Low objects such as a book's edge can pass under the front bumper of a small indoor robot and rub on its underside, so the bumper needs a smooth rubbing point at its middle, 10,000 a year. The bumper is ABS, 2.5 mm thick there, with a 3.08 mm through hole 4.7 mm behind its front edge and 29 mm above the floor; a switch stands close behind it, so nothing may rise past the upper face, and at least 20 mm must stay free below. It should bear the whole 7 N weight of the loaded car.

A rubbing point should have no edge to catch, so the visible part is half a ball, 6.5 mm across. It hangs 3.25 mm below the bumper and leaves 25.7 mm to the floor. With a radius of 3.25 mm it also stays behind the front edge.

The stem is 3 mm thick and 2.5 mm long, so it ends level with the upper face. Its tip is chamfered to find the hole, and the 0.08 mm of play leaves room for glue.

The load passes through the flat shoulder round the stem, not the glue: 7 N on 26 mm² is 0.3 MPa. ABS is ample for that and bonds well to an ABS bumper. The mould parts at the rim of the dome, which puts the dome in one half and the stem in the other, with no side action.

CAD program (CadQuery, mm):

```python
"""Skid; the origin is on the axis of the bumper's hole, level with the bumper's underside, z up."""

import cadquery as cq

SKID_D = 6.5
SKID_STEM = 3

skid = (
    cq.Workplane("XZ")
    .moveTo(0, -SKID_D / 2)
    .radiusArc((SKID_D / 2, 0), -SKID_D / 2)
    .lineTo(SKID_STEM / 2, 0)
    .lineTo(SKID_STEM / 2, 2.1)  # stem
    .lineTo(SKID_STEM / 2 - 0.3, 2.5)
    .lineTo(0, 2.5)
    .close()
    .revolve(360, (0, 0, 0), (0, 1, 0))
)

result = skid
```
